Two radio antennas hang under the arms of a small drone, and each needs a mount; that makes 200 a year. The antenna weighs 9 g, is about 110 mm long and screws onto an SMA jack.

The jack goes in from below. It has a 6.35 mm thread, and its tail stands 7.5 mm above the face it bears on. An 8 mm hexagon nut, 2 mm thick, holds it from above, where no spanner will reach once the mount is in place.

The arm's underside is a flat 15 mm wide, in 0.7 mm aluminium. It has a 5 mm hole for the coaxial lead, and a 2.5 mm hole 8 mm to each side of that along the arm. The jack must come out again for repair without removing the mount.

The hidden nut shapes this part. It sits in a hexagonal pocket, 8.4 mm across flats, open towards the arm, so it can't turn while the jack is screwed in or out from below. A 1.5 mm floor under the nut takes the clamp, and its 6.75 mm hole passes the thread.

The pocket alone doesn't keep the nut down once the jack is out. It is 6.5 mm deep and the nut 2 mm thick, so a loose nut can rise 4.5 mm, and a new jack may push it up instead of catching its thread. The nut is therefore bonded in before the holder goes onto the arm: the jack clamps it to the floor while a little epoxy, kept off the thread, cures between its flats and the pocket. The six flats give about 55 mm² of bond. Even at 1 MPa that holds 55 N, and starting a thread by hand takes only a few newtons.

The body is 8 mm high, because the jack's tail needs 7.5 mm below the arm. At the top it is 22 x 13 mm with round ends, which stays on the arm's flat and leaves a bonding face round the pocket. It tapers to 14 x 11 mm at the jack.

Two 2.1 mm pegs enter the arm's holes and place the holder while the epoxy cures. Printed PA12 suits the few hundred needed and keeps the jack insulated from the arm.

The model, in CadQuery:

```python
"""Antenna holder."""

import math

import cadquery as cq

ARM_WALL = 0.7
PEG_HOLE = 2.5
PEG_X = 8
PRINT_PLAY = 0.2
EDGE = 0.3
SMA_D = 6.35
SMA_HEX = 8
SMA_HOLE = SMA_D + 2 * PRINT_PLAY
HOLDER_L, HOLDER_W, HOLDER_H, HOLDER_FLOOR = 22, 13, 8, 1.5


def pair(x, y):
    return [(-x, y), (x, y)]


def hexagon(flat_radius):
    r = flat_radius / math.cos(math.radians(30))
    return [
        (r * math.cos(math.radians(a)), r * math.sin(math.radians(a)))
        for a in range(0, 360, 60)
    ]


top = cq.Workplane("XY")

holder = (
    cq.Workplane("XY", origin=(0, 0, -HOLDER_H))
    .slot2D(HOLDER_W + 1, HOLDER_W - 2)
    .workplane(offset=HOLDER_H)
    .slot2D(HOLDER_L, HOLDER_W)
    .loft()
    .copyWorkplane(top)
    .pushPoints(pair(PEG_X, 0))
    .circle(PEG_HOLE / 2 - PRINT_PLAY)
    .extrude(ARM_WALL + 0.5)
    .faces(">Z")
    .edges()
    .chamfer(EDGE)
    # keeps the jack's nut from turning; epoxy on its flats keeps it down
    .copyWorkplane(top)
    .polyline(hexagon(SMA_HEX / 2 + PRINT_PLAY))
    .close()
    .cutBlind(HOLDER_FLOOR - HOLDER_H)
    .copyWorkplane(top)
    .hole(SMA_HOLE)
)

result = holder
```
